- Sits inside the thin cup of a strain wave gear in a powered elbow, under the screws that fix the cup to its axle. It spreads their force.
- Datum: the face of the cup's boss, 23 mm across, and its axis.
- Six M4 cap screws on a 17 mm circle; heads 7.2 mm wide and 4 mm high; about 5 kN each.
- Two 3 mm dowels on an 18.5 mm circle, midway between screws, end 0.1 mm below the face. They must not work out.
- At assembly a shaft with a bearing of 9 mm outside diameter passes through the middle.
- The wave generator's hub turns 6.1 mm above the face.
- Greased, enclosed. 60 a year.

Height settles the thickness. Of the 6.1 mm up to the turning hub the screw heads take 4, which leaves 2.1 mm for ring and air. Sheet of 1.52 mm leaves 0.58 mm of running gap.

The heads reach out to 17 + 7.2 = 24.2 mm, so the ring is 24.5 mm across and supports them fully. Its bore is 9.8 mm, to let the 9 mm bearing through. Only the M4 screws place the ring, and in their 4.5 mm holes it can be clamped 0.25 mm off centre. A bore of 9.3 mm would leave 0.15 mm a side, and the bearing could catch on its edge by 0.1 mm. The bore of 9.8 mm leaves 0.4 mm a side, which clears the bearing by 0.15 mm at worst, and ends where the heads do, at 17 - 7.2 = 9.8 mm. The six screw holes are 4.5 mm. There are no holes over the dowels, so the solid web between the screws covers them and keeps them in.

The piece is flat with plain holes: it is laser-cut from 304 stainless sheet and tumbled to take off the burr, with no tool to pay for.

CAD program (FreeCAD, mm):

```python
"""Cup ring."""

import math
import FreeCAD as App
import Part
from FreeCAD import Vector

CUP_PCD = 17
CUP_SCREWS = 6
CUP_RING_T = 1.52
CLEAR = {2: 2.2, 2.5: 2.7, 3: 3.4, 4: 4.5}


def polar(r, angle, centre=(0, 0)):
    return centre[0] + r * math.cos(math.radians(angle)), centre[1] + r * math.sin(math.radians(angle))


def bolt_circle(d, count, first=0):
    return [polar(d / 2, first + 360 * k / count) for k in range(count)]


def bosses(points, d, start, end):
    return [Part.makeCylinder(d / 2, end - start, Vector(x, y, start)) for x, y in points]


CENTRE = [(0, 0)]
CUP_HOLES = bolt_circle(CUP_PCD, CUP_SCREWS)

# Spreads the screws' force over the flexspline's boss, and covers the dowels
part = bosses(CENTRE, 24.5, 0, CUP_RING_T)[0]
part = part.cut(bosses(CENTRE, 9.8, 0, CUP_RING_T))  # the 9 mm bearing passes, even with the ring off centre by the screws' play
part = part.cut(bosses(CUP_HOLES, CLEAR[4], 0, CUP_RING_T))

result = part
Part.show(result)
```
